This housing swivels endlessly on a toy car's upright 3 mm drive shaft and holds the driven axle in mesh; heights are from the floor on the shaft's axis, with y along the axle. Its top bears on a washer at 21 with 0.3 N, turning in a gap with 9 mm of radius above 19.5, while inside a crown gear of 5.9 mm radius, with its back at 13.45 and its 5 mm hub ending at 13.7, is pushed up by 2 N at stall. The axle, at height 8, is 2 mm thick with a 3 mm collar from y 7.65 to 10.5, a pinion 8 mm across lies from 4.4 to 6.4 with a hub up to the collar, wheel hubs start at ±10.5, and a cover plate from 2.7 to 4 has three 3.6 mm windows, their outer edges 9.35 mm from the shaft at ±135° and 7.65 mm in front. We build 50,000 a year.

The mesh depends on where shaft and axle sit relative to each other, so one ABS moulding holds both, and the cover plate below carries no bearing.

A long hub with a 3.2 mm bore, from 13.75 to 21, keeps the housing upright on the shaft. It ends 0.05 mm above the crown's hub, so it stops the gear from climbing. A rib over the pinion stands 0.15 mm behind the crown's back and keeps the teeth engaged if the housing tilts.

The axle runs in closed holes, 3.2 mm for the collar and 2.2 mm on the other side, each formed by a side pin. A pad thickens the wall at the collar to about 2.4 mm, which leaves the axle some 0.4 mm of end play.

The walls are 1.1 mm, round behind and square in front. Three hooks with 0.4 mm barbs pass the cover's windows. The rear two spring between slits that reach up to 11, so they bend over 8.4 mm and strain by about 1%. The front one flexes with its flat wall.

The part in build123d (millimetres):

```python
"""Turret body. This one moulding holds the shaft, the crown's back and the axle, and so sets the mesh."""

from math import radians, tan
from build123d import *

DRAFT = 1.0
RUN_D = 2.2
JOURNAL_RUN_D = 3.2
LEAD_IN = 0.3
CHASSIS_TOP = 21.5
MODULE = 0.5
CROWN_T = 1.2
CROWN_ROOT = 0.75
CROWN_TOP = 2.2
PINION_TEETH = 14
WALL = 1.1
TYRE_D = 16
AXLE_Z = TYRE_D / 2
CROWN_Z = AXLE_Z + MODULE * PINION_TEETH / 2
MESH_PLAY, CROWN_RISE = 0.15, 0.05  # over the crown's back, and over its hub, which the teeth push up
WASHER_T = 0.5
TURRET_HUB_D = 5.8
TURRET_R, TURRET_FRONT, TURRET_CORNER_R, TURRET_TOP = 9.3, 7.6, 1.8, 16.4
NECK_R, NECK_TOP = 7, 20
SKIRT_R = 14
SKIRT_FLATS = 20.6
SKIRT_Z = 2.7
SKIRT_T = 1.3
TURRET_RIM_Z = SKIRT_Z + SKIRT_T
HOOK_W, HOOK_BARB, HOOK_RAMP, HOOK_PLAY, HOOK_TURN = 3.4, 0.4, 1.1, 0.1, 135
SLIT_W, SLIT_TOP = 1, 11  # the rear hooks spring between two slits, the front one with its flat wall
BARB_Z = SKIRT_Z - HOOK_PLAY
TURRET_HUB_END, TURRET_HUB_TOP = CROWN_Z + CROWN_TOP + CROWN_RISE, CHASSIS_TOP - WASHER_T
AXLE_PAD_R, AXLE_PAD_OUT, AXLE_PAD_IN = 2.8, (9.8, SKIRT_FLATS / 2), 7.7  # round the axle's holes
BACKING_FROM = 4.6  # the rib behind the crown, over the pinion
REAR_HOOKS = [Location((0, 0), side * HOOK_TURN) * Pos(TURRET_R, 0) for side in (1, -1)]  # on the turret; a hook's x points out of the wall
HOOKS = [*REAR_HOOKS, Pos(TURRET_FRONT, 0)]


def lean(height, draft=DRAFT):
    return height * tan(radians(draft))


def polygon(points):
    """An outline through (x, y) or (x, y, corner radius)."""
    with BuildSketch() as outline:
        Polygon(*[p[:2] for p in points], align=None)
        for x, y, radius in (p for p in points if len(p) > 2 and p[2]):
            fillet(outline.vertices().sort_by_distance((x, y, 0))[0], radius)
    return outline.sketch


def oblong(x0, x1, y0, y1):
    return polygon(((x0, y0), (x1, y0), (x1, y1), (x0, y1)))


def disc(d, at=(0, 0)):
    with BuildSketch() as outline:
        with Locations(at):
            Circle(d / 2)
    return outline.sketch


def drafted(outline, z0, z1, draft=DRAFT):
    """A prism that has the outline at z0 and narrows by the draft toward z1, which may lie above or below."""
    with BuildPart() as prism:
        extrude(outline, abs(z1 - z0), taper=draft)
        if z1 < z0:
            mirror(about=Plane.XY, mode=Mode.REPLACE)
    return prism.part.moved(Pos(0, 0, z0))


def turned(profile):
    """A solid about z from (r, z) or (r, z, corner radius)."""
    with BuildPart() as solid:
        revolve(Plane.XZ * polygon(profile), Axis.Z)
    return solid.part


def bore(d, z0, z1):
    """A through hole with a lead-in at both mouths."""
    r = d / 2
    return turned(((0, z0), (r + LEAD_IN, z0), (r, z0 + LEAD_IN), (r, z1 - LEAD_IN), (r + LEAD_IN, z1), (0, z1)))


def turret_outline(inset=0):
    r, corner = TURRET_R - inset, TURRET_CORNER_R - inset
    with BuildSketch() as outline:
        Circle(r)
        add(oblong(0, r, -r, r), mode=Mode.SUBTRACT)
        add(polygon(((0, -r), (TURRET_FRONT - inset, -r, corner), (TURRET_FRONT - inset, r, corner), (0, r))))
    return outline.sketch


def turret_rooms():
    """All that the core forms in the turret body: the room round the hub and the hooks' slits."""
    roof, neck_roof = TURRET_TOP - WALL, NECK_TOP - WALL
    with BuildPart() as room:
        add(drafted(turret_outline(WALL), TURRET_RIM_Z, roof))
        add(drafted(disc(2 * (NECK_R - WALL)), roof, neck_roof))
        add(drafted(disc(TURRET_HUB_D), neck_roof, TURRET_HUB_END), mode=Mode.SUBTRACT)
        add(drafted(oblong(-AXLE_PAD_R, AXLE_PAD_R, AXLE_PAD_IN, TURRET_R), roof, TURRET_RIM_Z), mode=Mode.SUBTRACT)
        # keeps the crown in mesh if the turret cocks on its shaft
        add(drafted(oblong(-WALL / 2 - 0.1, WALL / 2 + 0.1, BACKING_FROM, TURRET_R), neck_roof, CROWN_Z + CROWN_ROOT + CROWN_T + MESH_PLAY), mode=Mode.SUBTRACT)
        for side in (1, -1):
            with Locations(*REAR_HOOKS):
                add(drafted(oblong(-2 * WALL, 0.5, *sorted((side * (HOOK_W / 2 + 0.1), side * (HOOK_W / 2 + 0.1 + SLIT_W)))), TURRET_RIM_Z, SLIT_TOP, 0.6))
    return room.part


def axle_hole(side, out=0):
    """A closed bearing in a side wall, with its lead-in outside: on +y for the axle's collar, on -y for the plain rod."""
    r, mouth = (JOURNAL_RUN_D if side > 0 else RUN_D) / 2, AXLE_PAD_OUT[side > 0] - lean(AXLE_Z - TURRET_RIM_Z)
    inner, end = AXLE_PAD_IN - 0.5, mouth + 0.1 + out
    pin = turned(((0, inner), (r, inner), (r, mouth - LEAD_IN), (r + LEAD_IN, mouth), (r + LEAD_IN, end), (0, end)))
    return pin.moved(Location((0, 0, AXLE_Z), (-90 * side, 0, 0)))


hook = polygon(((0, TURRET_RIM_Z), (0, BARB_Z), (HOOK_BARB, BARB_Z), (HOOK_BARB, BARB_Z - 0.3), (-0.2, BARB_Z - HOOK_RAMP),
                (0.25 - WALL, BARB_Z - HOOK_RAMP), (0.25 - WALL, TURRET_RIM_Z)))
foot, top = AXLE_PAD_R + lean(AXLE_Z - TURRET_RIM_Z), AXLE_Z + AXLE_PAD_R
pad = polygon(((-foot, TURRET_RIM_Z), (foot, TURRET_RIM_Z), (AXLE_PAD_R - lean(AXLE_PAD_R), top, AXLE_PAD_R - 0.2), (lean(AXLE_PAD_R) - AXLE_PAD_R, top, AXLE_PAD_R - 0.2)))
with BuildPart() as body:
    add(drafted(turret_outline(), TURRET_RIM_Z, TURRET_TOP))
    fillet(body.edges().group_by(Axis.Z)[-1], 0.5)
    add(drafted(disc(2 * NECK_R), TURRET_TOP, NECK_TOP))
    add(drafted(disc(TURRET_HUB_D + 0.2), NECK_TOP, TURRET_HUB_TOP))
    with BuildPart():
        extrude(Plane.XZ * pad, SKIRT_R, both=True)
        add(drafted(oblong(-SKIRT_R, SKIRT_R, -AXLE_PAD_OUT[0], AXLE_PAD_OUT[1]), TURRET_RIM_Z, TURRET_TOP), mode=Mode.INTERSECT)
    add(turret_rooms(), mode=Mode.SUBTRACT)
    for place in HOOKS:
        extrude(place * (Plane.XZ * hook), HOOK_W / 2, both=True)
    add(bore(JOURNAL_RUN_D, TURRET_HUB_END, TURRET_HUB_TOP), mode=Mode.SUBTRACT)
    for side in (-1, 1):
        add(axle_hole(side), mode=Mode.SUBTRACT)

result = body.part
```
